On each crankpin of a display engine two half-lapped rods run in one plane, and a loose ring on either side keeps them central. This is that ring. Distances run along the pin from the rods' centre plane.

- Pin: 3.8 mm steel rod, turning at up to 120 rpm.
- Rods: 4.4 mm wide together, with 7.2 mm eyes.
- Web: a 7.8 mm running face at 10.05 mm, from which a 6.2 mm boss stands 2 mm towards the rods.
- Rods and both rings should share 0.6 mm of side play.
- A crank hub passes 5 mm from the pin's centre.
- No load beyond light side thrust. Eight an engine, 160 a year.

The length follows from the space: (20.1 − 4.4 − 0.6) / 2 = 7.55 mm. The thrust is slight, so the ring is PLA, printed upright to come out round and then reamed to 4 mm for 0.2 mm of play on the pin.

Half its length is counterbored to 6.8 mm, so it slips over the web's boss with 0.3 mm a side and runs on the face around it. During assembly the boss also holds the ring roughly in line until the pin comes through.

Outside it is slightly barrelled. The rod end is 7.6 mm, enough to cover the eyes, the belly 8.8 mm and the web end 8.4 mm. At its widest it passes the hub with 0.6 mm to spare. Four 3.5 mm holes go through the wall at mid-length.

CAD program (build123d, mm):

```python
"""Spacer. Loose on a crankpin, it keeps the rods on the centre plane of their bores. Its upper half is counterbored over a web's boss. Z = 0 lies at its mid-length, not at the rods' centre plane, and Z runs toward the web."""

from build123d import *

PITCH = 26
RUN_HOLE = 4
SIDE_PLAY = 0.6  # shared by two rods and two spacers
LEAD_IN = 0.3
WEB_T = 4.5
COLLAR_T = 0.7
BOSS_D = 6.2
BOSS_PLAY = 0.6
SPACER_D, SPACER_ROD_END_D, SPACER_WEB_END_D = 8.8, 7.6, 8.4
SPACER_HOLES, SPACER_HOLE_D, SPACER_HOLE_BEVEL = 4, 3.5, 0.25
ROD_T = 4.4
WEB_GAP = PITCH - WEB_T
COLLAR_GAP = WEB_GAP - 2 * COLLAR_T
SPACER_L = (COLLAR_GAP - ROD_T - SIDE_PLAY) / 2
ON_BED = (Align.CENTER, Align.CENTER, Align.MIN)


def rims(part, diameter):
    """A part's circular edges of that diameter, from the lowest up."""
    return part.edges().filter_by(GeomType.CIRCLE).filter_by(lambda e: abs(2 * e.radius - diameter) < 1e-6).sort_by(Axis.Z)


with BuildPart() as spacer:
    with BuildSketch(Plane.XZ):
        with BuildLine():
            belly = ThreePointArc((SPACER_ROD_END_D / 2, -SPACER_L / 2), (SPACER_D / 2, 0), (SPACER_WEB_END_D / 2, SPACER_L / 2))
            Polyline(belly @ 1, (0, SPACER_L / 2), (0, -SPACER_L / 2), belly @ 0)
        make_face()
    revolve(axis=Axis.Z)
    with Locations((0, 0, SPACER_L / 2)):
        CounterBoreHole(RUN_HOLE / 2, (BOSS_D + BOSS_PLAY) / 2, SPACER_L / 2)
    chamfer(rims(spacer, RUN_HOLE), LEAD_IN)
    with PolarLocations(0, SPACER_HOLES, start_angle=180 / SPACER_HOLES):
        Cylinder(SPACER_HOLE_D / 2, SPACER_D, rotation=(0, 90, 0), align=ON_BED, mode=Mode.SUBTRACT)
    skin = spacer.faces().sort_by(SortBy.AREA)[-1]
    chamfer([e for rim in skin.inner_wires() for e in rim.edges()], SPACER_HOLE_BEVEL)

result = spacer.part
```
